Cartons of 320 x 260 mm drop into a drone's cradle from above and fall out below. Four guides, one at each upright corner, keep a carton in place between. Put the origin at the corner of the carton's room, which has 3 mm of play a side, with x and y pointing outward.

A side plate stands at x = 5 and an end plate at y = 10, both 1.5 mm aluminium. The guides also join these plates, and there is no other link between them. The side plate is drilled at y = 5, 40 mm above and below the guide's middle; the end plate at x = 0, 26 above and below. All holes are 3.4 mm.

A 5 kg carton may push on one guide with 50 N. The cardboard is sometimes damp and mustn't catch. 200 a year, and fewer part numbers are welcome.

The piece has two jobs: an angle for the carton to slide along, and a block that ties two plates together. Each leg is 22 mm long, and the guide is 100 high. Toward the side plate it fills the 5 mm gap. Toward the end plate it is 10 mm deep at the corner, where the screws go in, and slopes to 4 mm beyond to save weight.

Four self-tapping screws hold it, two from each plate, in pilot holes 9 mm deep. Their different heights keep them from meeting inside.

Over the last 6 mm at both ends the faces open by 2.5 mm. The upper lead-in catches a carton being loaded, and the lower one keeps its edge from catching as the drone rises off it. Being alike at both ends, the guide can be turned over for the opposite hand, so one part serves all corners. Sintered PA12 slides well on cardboard and needs no tool.

The model, in CadQuery:

```python
"""Corner guide. About the corner of the parcel's room. It has a lead-in at both ends, so that it serves every corner."""

import cadquery as cq

PILOT = 2.3
PILOT_DEPTH = 10
GUIDE_H = 100
GUIDE_SIDE = 5
GUIDE_END = 10
GUIDE_LEG = 22
GUIDE_SIDE_SCREWS = 40
GUIDE_END_SCREWS = 26
SIDES = (-1, 1)

guide = (
    cq.Workplane("XY")
    .polyline([(0, 0), (0, -GUIDE_LEG), (GUIDE_SIDE, -GUIDE_LEG), (GUIDE_SIDE, GUIDE_END), (-7, GUIDE_END), (-11, 4), (-GUIDE_LEG, 4), (-GUIDE_LEG, 0)])
    .close()
    .extrude(GUIDE_H / 2, both=True)
)

mouth = (
    cq.Workplane("XY", origin=(-GUIDE_LEG, -GUIDE_LEG, GUIDE_H / 2 - 6))
    .rect(2 * GUIDE_LEG, 2 * GUIDE_LEG)
    .workplane(offset=6)
    .center(2.5, 2.5)
    .rect(2 * GUIDE_LEG, 2 * GUIDE_LEG)
    .loft()
)
guide = guide.cut(mouth).cut(mouth.mirror("XY"))

guide = (
    guide.copyWorkplane(cq.Workplane("YZ", origin=(GUIDE_SIDE, 0, 0)))
    .pushPoints([(GUIDE_END / 2, end * GUIDE_SIDE_SCREWS) for end in SIDES])
    .hole(PILOT, PILOT_DEPTH - 1)
    .copyWorkplane(cq.Workplane("ZX", origin=(0, GUIDE_END, 0)))
    .pushPoints([(end * GUIDE_END_SCREWS, 0) for end in SIDES])
    .hole(PILOT, PILOT_DEPTH - 1)
)

result = guide
```
